A hollow corner leads from a robot's elbow joint to its forearm. The two axes cross at right angles; distances start at the crossing.

- Parting planes: elbow at 62.5 mm, forearm at 66.5 mm.
- Each neighbour has 16 face teeth, 8 mm wide at the parting plane, 1.6 high, with flanks at 30° to it. They lie between 85 and 92 mm diameter at the elbow, 73 and 80 at the forearm. One tooth is 11 mm wide: at the elbow it points along the forearm, at the forearm away from the elbow.
- Inside the teeth, each neighbour offers a centring bore, 85 and 73 mm, at least 2.5 deep.
- V-clamps pull the flanges together, with faces at 30° to the parting plane, 3.3 mm from it at radii 48 and 42.
- Rubber bands, 13 mm wide, 116 and 104 mm across, cover the clamps.
- Load: 150 N m, reversing, about the elbow's axis.
- A 4 mm harness passes inside.
- 5,000 a year.

A hollow quarter turn can't be turned or milled from inside, so it is cast in A356 in a metal die round a sand core. Only the two flanges are machined.

The body narrows from 115 to 103 mm on its way, to meet both bands, with a 4 mm wall. The elbow's torque arrives as twist at the first flange but as bending at the second. Behind the forearm's flange the wall is therefore 8 mm thick, to lead the load from the narrow neck out to the skin. The neck, 79 mm outside and 67 inside, sees 150 N m over 23,400 mm³, or 6.4 MPa.

Each flange has a 2 mm spigot for centring, a ridge with a 30° back for the clamp, and V-shaped pockets for the teeth. The wide tooth's pocket stays 0.25 mm clear of each flank, so that tooth only sets the direction and the 15 equal ones bear.

CAD program (CadQuery, mm):

```python
"""Elbow bend: origin where the axes cross, x along the forearm, z away from the elbow."""

import math
import cadquery as cq


def sin(degrees):
    return math.sin(math.radians(degrees))


def cos(degrees):
    return math.cos(math.radians(degrees))


def tan(degrees):
    return math.tan(math.radians(degrees))


UPPER_OFFSET = 138
FORE_OFFSET = 7
LEAD_IN = 0.5
PLAY = 0.04  # of this part's spigots, on the radius
BAND = 13
FLANK = 30  # of teeth and clamp faces, to the parting plane
TEETH = 16
TOOTH_W = 8
KEY_EXTRA = 3
KEY_FLOOR = KEY_EXTRA + 1  # the key's pocket stays 0.25 clear of each flank, so that only the like teeth bear
FACE_GAP, RIDGE_Z, PILOT_H = 0.15, 3.3, 2
FLANGE_WALL = 8  # of a casting, behind the flange that carries an arm's tube


class Coupling:
    def __init__(self, radius):
        self.radius = radius
        self.ridge = radius - 10
        self.waist = radius - 12
        self.neck = radius - 12.5
        self.pilot = radius - 15.5
        self.bore = radius - 18.5


MAIN, FORE = Coupling(58), Coupling(52)
LARGE_END = -62
BEND_DROP, BEND_REACH, BEND_WALL = UPPER_OFFSET - FORE_OFFSET + LARGE_END - BAND, 60, 4
FORE_START = BEND_REACH + BAND / 2
OVERLAP = 1  # of the flanges with the bend


def flank_z(c, radius):
    return RIDGE_Z + (c.ridge - radius) * tan(FLANK)


def ridge(c):
    """The rim of a clamped flange, from its face over the ridge into its neck."""
    return [(c.waist, FACE_GAP), (c.waist, 1.5), (c.ridge, RIDGE_Z - 0.5), (c.ridge, RIDGE_Z), (c.neck, flank_z(c, c.neck)), (c.neck, BAND / 2 + OVERLAP)]


def pilot(c):
    """The spigot of a pocketed flange, from its end to its face."""
    r = c.pilot - PLAY
    return [(r - LEAD_IN, -PILOT_H), (r, LEAD_IN - PILOT_H), (r, FACE_GAP)]


def tooth_places(extra):
    """Angle and half width of each tooth or pocket; the wide one is the key."""
    return [(k * 360 / TEETH, (TOOTH_W + extra * (k == 0)) / 2) for k in range(TEETH)]


def flange(c):
    """A pocketed flange, still without its bore; z = 0 is the parting plane, z looks into the bend."""
    body = (
        cq.Workplane("XZ")
        .polyline([(0, -PILOT_H), *pilot(c), *ridge(c), (0, BAND / 2 + OVERLAP)])
        .close()
        .revolve(360, (0, 0), (0, 1))
    )
    for angle, half in tooth_places(KEY_FLOOR):  # the cutter runs out through the spigot
        floor, depth = half - TOOTH_W / 2, TOOTH_W / 2 * tan(FLANK)
        bottom = [(floor, depth), (-floor, depth)] if floor else [(0, depth)]
        pocket = (
            cq.Workplane("YZ")
            .workplane(offset=c.pilot)
            .polyline([(-half, 0), (-half, -3), (half, -3), (half, 0), *bottom])
            .close()
            .extrude(7, both=True)
            .rotate((0, 0, 0), (0, 0, 1), angle)
        )
        body = body.cut(pocket)
    return body


def bend_body(wall):
    """A quarter turn from the elbow's flange below to the forearm's at +x, narrowing on the way."""
    first, last = MAIN.radius - 0.5, FORE.radius - 0.5
    sections = []
    for a in range(0, 91, 15):
        r = first + (last - first) * a / 90
        centre = (BEND_REACH - (BEND_REACH - first + r) * cos(a), 0, (BEND_DROP - last + r) * sin(a) - BEND_DROP)
        plane = cq.Plane(origin=centre, xDir=(0, 1, 0), normal=(sin(a), 0, cos(a)))
        sections.append(cq.Workplane(plane).circle(r - wall).val())
    return cq.Workplane(obj=cq.Solid.makeLoft(sections))


def bend_ends():
    """Each flange, and its parting plane looking into the bend."""
    return (
        (MAIN, cq.Plane(origin=(0, 0, -BEND_DROP - BAND / 2), xDir=(1, 0, 0), normal=(0, 0, 1))),
        (FORE, cq.Plane(origin=(FORE_START, 0, 0), xDir=(0, 0, 1), normal=(-1, 0, 0))),
    )


def bend_neck(c):
    """From a flange's parting plane to the hollow behind it."""
    return BAND / 2 + (FLANGE_WALL if c is FORE else BEND_WALL)


def bend_core():
    """The hollow of the bend, which ends flat behind each flange."""
    right = FORE_START - bend_neck(FORE)
    bottom = -BEND_DROP - BAND / 2 + bend_neck(MAIN)
    room = cq.Workplane("XY").box(200, 200, 200).translate((right - 100, 0, bottom + 100))
    return bend_body(BEND_WALL).intersect(room)


bend = bend_body(0)
for c, parting in bend_ends():
    bend = bend.union(flange(c).val().moved(parting.location))
bend = bend.cut(bend_core())
for c, parting in bend_ends():
    deep = bend_neck(c) + 0.5
    start = -PILOT_H - 1
    bend = bend.cut(cq.Workplane(parting).workplane(offset=start).circle(c.bore).extrude(deep - start))

result = bend
```
